Behind a floor scrubber, a curved squeegee beam gathers the water between two rubber blades. This piece is the beam's front wall, to which the front blade is fixed. Heights count from the floor.

- Above: the beam's top plate, underside at 67 mm. Below: the roof of the suction channel, top at 25 mm. The beam must be airtight along this roof, and its inside can't be reached once it is closed.
- Blade face: hollow toward the front, 1,010 mm radius, 1,096 mm from end to end.
- Blade 4 mm thick under a 1.5 mm strap, held by eight stainless M5 × 12 screws, 146 mm apart measured straight across, 46 mm high.
- Suction of up to 18 kPa pulls on the lowest 22 mm of the blade.
- Always wet, with detergent; blades are changed often.
- 500 a year.

Detergent and standing water call for stainless steel, and an airtight beam calls for welding, so I take 304. The wall is a strip 42 mm high, which fills the space between roof and top plate. It is laser-cut flat and then rolled to the 1,010 mm radius, across its thin side.

Its thickness comes from the screws. Nuts inside a closed beam could not be held, so the wall itself is tapped. At 5 mm it gives an M5 thread six turns, enough for screws that come out at every change of blade. The 12 mm screws pass strap and blade and come through by 1.5 mm. Stainless screws can seize in a stainless thread, and one that seizes here spoils a welded beam, so they get anti-seize paste each time they go in.

The load is small. Suction draws the foot of the blade back, under the wall, with 18 kPa × 22 mm × 1,158 mm = 460 N. The wall's lower edge takes this push, 14 mm above its middle, and the screws, 21 mm above that edge, only keep the blade from tipping over it: 460 N × 14 / 21 = 307 N, or about 38 N for each screw.

CAD program (FreeCAD, mm):

```python
"""Beam front."""

import math

import FreeCAD as App
import Part
from FreeCAD import Vector

BEAM_Z = 75
BEAM_T = 8
BEAM_WALL = 5
BEAM_X = 548
CHANNEL_H, ROOF_T = 22, 3  # a low channel between the blades keeps the air fast
FRONT_ARC = (360, 1010)  # apex and radius of the face that carries the blade
BLADE_T = 4
STRAP_T = 1.5
STRAP_Z = (30, 62)
BLADE_SCREW_X = range(-511, 512, 146)


def on_arc(arc, x, out=0):
    """(x, y) on one of the squeegee's arcs, or so far behind it, along the radius through x."""
    apex, radius = arc
    return x * (1 + out / radius), apex - radius + math.sqrt(radius ** 2 - x ** 2) * (1 + out / radius)


def arc_band(arc, start, end, z0, z1):
    """A strip along one of the squeegee's arcs, from start to end behind it."""
    apex, radius = arc
    half = math.degrees(math.asin(BEAM_X / radius))
    centre = Vector(0, apex - radius, z0)
    sector = Part.makeCylinder(radius + end, z1 - z0, centre, Vector(0, 0, 1), 2 * half)
    sector.rotate(centre, Vector(0, 0, 1), 90 - half)
    return sector.cut(Part.makeCylinder(radius + start, z1 - z0, centre))


def drill(arc, x, diameter, depth, above=0):
    """A blade screw's hole, from above its head seat to depth behind it."""
    seat = Vector(*on_arc(arc, x, -(BLADE_T + STRAP_T)), sum(STRAP_Z) / 2)
    way = Vector(x, math.sqrt(arc[1] ** 2 - x ** 2), 0).normalize()
    return Part.makeCylinder(diameter / 2, depth + above, seat - way * above, way)


heights = (CHANNEL_H + ROOF_T, BEAM_Z - BEAM_T)
hole = 5

strip = arc_band(FRONT_ARC, 0, BEAM_WALL, *heights)
strip = strip.cut([drill(FRONT_ARC, x, hole, 12, 1) for x in BLADE_SCREW_X])

result = strip
Part.show(result)
```
